One band clamp has to fit bags of different thickness. This piece, fixed to the band's end, lets the user hook a spring loop at different places. The datum is the band's 4.2 mm rivet hole, and distances run toward the gap that the loop bridges. The band's other end runs on under that gap and, on bags up to 507 mm across, under this piece.

- The band is 16 mm wide, with an outer radius of 250.4 mm. It has a 2.6 mm hole at 33 mm and ends at 38.5 mm.
- The loop's crossbar is 1.9 mm wire. Its legs are 24.3 mm apart inside.
- The bar must be held about 9.4 mm above the band, at places from 2 to 37 mm, with steps of no more than 7.1 mm.
- It pulls toward the gap with up to 310 N, and must not climb out under load.
- It drops in and lifts out by hand, in wood dust.
- Rivet tails must lie flush on the bag's side.
- Yearly need: 50,000.

Six notches at 7 mm pitch span the 35 mm asked for, in steps just under the limit. I cut them into both walls of a channel, so that the bar is held on each side. The channel is 18 mm wide, leaving 3 mm to each leg.

The notches are 2.2 mm wide for the 1.9 mm wire and lean 15 degrees away from the gap. The pull therefore slides the bar down to the root. The backs of the teeth are rounded to 3 mm, to guide the bar in.

Each wall takes 155 N, close to the root of a tooth more than 4 mm thick. Stress is low, so 2 mm DC01 is enough. A progressive die cuts the teeth flat, then a form die curves the floor to the band and raises the walls.

The floor runs on as a round tab past the 4 mm rivet. The smaller rivet keeps the rack from swivelling. Both holes are countersunk underneath.

CAD program (CadQuery, mm):

```python
"""Rack. x runs from its square end, 4 mm past the band's end, away from the gap; y points toward the drum.

The brief's datum, the 4.2 mm hole, is at x = 42.5, so a place in the brief is 42.5 - x.
"""

import cadquery as cq
from math import degrees, radians, tan

DRUM_D = 500
SHEET = 2
BEND_R, CORNER = 0.8, 0.5  # times the thickness
FOLD = 1 + BEND_R
RUN_OUT_R, GUSSET_H, GUSSET_L = 6, 3.2, 7.5  # the folds run out into the plate, which keeps its full width
PIVOT_H = 10.5
BAND_T = 0.4
HOOP_R, SEAT_R = (DRUM_D + BAND_T) / 2, DRUM_D / 2 + BAND_T
RACK_W, RACK_H, RACK_L, RACK_WALL, RACK_FOLD, TAB_W = 18, 13.5, 53, 44, 45.5, 16
RACK_SMALL = 9.5
RACK_LARGE = 42.5
NOTCHES, NOTCH_FIRST, NOTCH_PITCH, NOTCH_H = 6, 5.5, 7, 9.5
NOTCH_W, NOTCH_LEAN, TOOTH_R, LIP_H = 2.2, 15, 3, 10
LARGE_HOLE = 4.2
SMALL_HOLE = 2.6
DIMPLE_H, DIMPLE_ANGLE = 0.45, 120  # the flared tails draw the band into countersinks and lie flush on the bag's side
DIMPLE_FLARE = DIMPLE_H * tan(radians(DIMPLE_ANGLE / 2))
RACK_HOLES = [(RACK_LARGE, LARGE_HOLE), (RACK_SMALL, SMALL_HOLE)]


def bend(angle, radius):
    """From the start of a bend in wire or strip to its end: x along it, y toward the bend's centre."""
    return cq.Location((0, radius, 0), (0, 0, 1), angle) * cq.Location((0, -radius, 0))


def on_drum(x):
    """The rack's underside, x along the band, y toward the drum."""
    return bend(degrees(x / HOOP_R), SEAT_R)


def dimple(hole):
    """The cone round a rivet hole, sunk into a face at y = 0."""
    return cq.Solid.makeCone(
        hole / 2 + 1.5 * DIMPLE_FLARE,
        hole / 2 - DIMPLE_FLARE / 2,
        2 * DIMPLE_H,
        cq.Vector(0, DIMPLE_H / 2, 0),
        cq.Vector(0, -1, 0),
    )


def rivet_hole(hole):
    return cq.Solid.makeCylinder(hole / 2, 3 * SHEET, cq.Vector(0, SHEET, 0), cq.Vector(0, -1, 0))


def trough(width, start, end, inset=0):
    """What fills a channel that is curved to the drum, out to its back or, inset, to its inside. Beyond start and end the walls open."""
    reach, run_out = 2 * RACK_L + inset, RUN_OUT_R + inset
    sides = (
        cq.Workplane("XY")
        .pushPoints([((start + end) / 2, 0, side * 1.5 * width) for side in (1, -1)])
        .box(end - start + 2 * run_out, 4 * PIVOT_H, 2 * (width + inset))
        .edges("|Y")
        .fillet(run_out)
    )
    drum = cq.Workplane("XY").cylinder(reach, SEAT_R + inset).translate((0, SEAT_R, 0))
    form = cq.Workplane("XY").box(1.2 * reach, 4 * PIVOT_H, 2 * width + inset).cut(sides).cut(drum)
    floor = max(form.faces("%CYLINDER").vals(), key=lambda f: f.Area())
    folds = [e for e in floor.Edges() if 0.1 < abs(e.Center().z) < width - 0.1]
    return form.newObject(folds).fillet(FOLD * SHEET - inset)


def side_points(points):
    """Points given along the band and above it, in the side view."""
    return [(on_drum(x) * cq.Location((0, -height, 0))).toTuple()[0] for x, height in points]


def rack_wall(width):
    """Side view of the rack: the teeth lean away from the gap, so the pull seats the crossbar."""
    roots = [NOTCH_FIRST + i * NOTCH_PITCH for i in range(NOTCHES)]
    mouths = [x + (RACK_H - NOTCH_H) * tan(radians(NOTCH_LEAN)) for x in roots]
    outline = [(0, -SHEET), *[(x, RACK_H) for x in (0, *mouths)], (roots[-1], LIP_H), (RACK_WALL, LIP_H),
               (RACK_WALL, GUSSET_H), (RACK_L + GUSSET_L, SHEET), (RACK_L + GUSSET_L, -SHEET)]
    backs = [(0, RACK_H), *[(x + NOTCH_W / 2, RACK_H) for x in mouths[:-1]]]
    tips = [*[(x - NOTCH_W / 2, RACK_H) for x in mouths], (roots[-1] + NOTCH_W / 2, LIP_H), (RACK_WALL, LIP_H), (RACK_WALL, GUSSET_H)]
    wall = cq.Workplane("XY", origin=(0, 0, -width)).polyline(side_points(outline)).close().extrude(2 * width)
    notch = (
        cq.Workplane("XY", origin=(0, -RACK_H / 2, -width))
        .slot2D(RACK_H + NOTCH_W, NOTCH_W, 90)
        .extrude(2 * width)
        .val()
    )
    for x in roots:
        wall = wall.cut(notch.moved(on_drum(x) * cq.Location((0, -NOTCH_H, 0), (0, 0, 1), NOTCH_LEAN)))
    for corners, radius in ((backs, TOOTH_R), (tips, CORNER * SHEET)):
        edges = [wall.edges(cq.selectors.NearestToPointSelector(corner)).val() for corner in side_points(corners)]
        wall = wall.newObject(edges).fillet(radius)
    return wall


def rack_plan(width):
    tab = (
        cq.Workplane("XY")
        .box(2 * TAB_W, 4 * width, TAB_W)
        .edges("|Y")
        .fillet(end_radius(TAB_W))
        .translate((RACK_L - TAB_W, 0, 0))
    )
    return cq.Workplane("XY").box(2 * (RACK_WALL + SHEET), 4 * width, RACK_W + SHEET).union(tab)


def end_radius(width):
    return width / 2 - 0.25


width = RACK_W
start = -SHEET
end = RACK_FOLD

piece = (
    trough(width, start, end)
    .cut(trough(width, start, end, SHEET))
    .intersect(rack_wall(width))
    .intersect(rack_plan(width))
)
for x, hole in RACK_HOLES:
    piece = piece.cut(rivet_hole(hole).moved(on_drum(x))).cut(dimple(hole).moved(on_drum(x)))

result = piece
```
